When a welding wheel is taken off, nothing stops the welder's air-driven ram from falling too far. A spacer round the piston rod, fixed under the piston, must then land on the cylinder's bottom cap. Measured up from the cap's inner floor, the piston's underside is at 183 mm with new wheels 4 mm apart. It must be free to sink those 4 mm and 40 mm more as wheels wear, but no further: the ram's top is then only 38 mm inside its upper guide bush. The chromed rod is 31.94 mm across. An air passage opens in the cap's floor, its nearest edge 29.5 mm from the rod's axis, and must stay open. The worst landing load is 7.85 kN of air force plus 1.2 kN of weight. The air is oiled. Thirty machines a year need one each.

The length does the work here: 183 - 44 = 139 mm lets the ram follow fully worn wheels and stops it just there, with both guide bushes still engaged.

Cast nylon is turned to a plain tube. It lands softly on the cap, doesn't mark the chromed rod and isn't harmed by oily air.

- The 32 mm bore slides over the rod and keeps the tube straight.
- The outside is 50 mm, so its edge stays 4.5 mm short of the air passage even when it stands on the cap.
- The ring between them has π/4 x (50² - 32²) = 1,159 mm². Under 9.05 kN that is 7.8 MPa, low for nylon.

Both ends are cut square and the tube has no other features. It is glued under the piston and normally touches nothing below, so it doesn't wear.

CAD program (build123d, mm):

```python
"""Stop tube. Lands on the bottom cap when a wheel is off, with the ram still in both its bushes."""

from build123d import *

UP = (0, 0, 1)
RIGHT = (1, 0, 0)
BACK = (0, 1, 0)
CUT = Mode.SUBTRACT


def at(x=0, y=0, z=0, way=UP, x_dir=None):
    """A place on a face, with its own z pointing out of that face."""
    return Location(Plane((x, y, z), x_dir or (RIGHT if abs(way[0]) < 0.9 else BACK), way))


WHEEL_GAP, STROKE, STOP_LIFT = 4, 80, 60  # the gap between new wheels, the ram's full stroke, and the travel of a second piston above the ram's
WHEEL_WEAR = 40  # what the ram can follow worn wheels beyond its stroke
GUIDE_Z = 1388
GUIDE_H = 354
ROD_D = 32
CYL_L = 355
CAP_H = 36
CAP_SPIGOT = 10
CAP_RECESS = 2
BUMPER_T = 4
BUMPER_PROUD = BUMPER_T - CAP_RECESS
CYL_Z = GUIDE_Z + GUIDE_H + CAP_H
PISTON_H = 36
STOP_PISTON_Z = CYL_Z + CYL_L - CAP_SPIGOT - BUMPER_PROUD - STOP_LIFT - PISTON_H
WORK_PISTON_Z = STOP_PISTON_Z - (STROKE - STOP_LIFT - WHEEL_GAP) - 2 * BUMPER_PROUD - PISTON_H
STOP_TUBE_D, STOP_TUBE_L = 50, WORK_PISTON_Z - CYL_Z - CAP_SPIGOT + CAP_RECESS - WHEEL_GAP - WHEEL_WEAR


def boss(d, height, *places, mode=Mode.ADD):
    with Locations(*places or [at()]):
        Cylinder(d / 2, height, align=(Align.CENTER, Align.CENTER, Align.MIN), mode=mode)


outside = STOP_TUBE_D
bore = ROD_D
length = STOP_TUBE_L

with BuildPart() as part:
    boss(outside, length)
    boss(bore, length, mode=CUT)

result = part.part
```
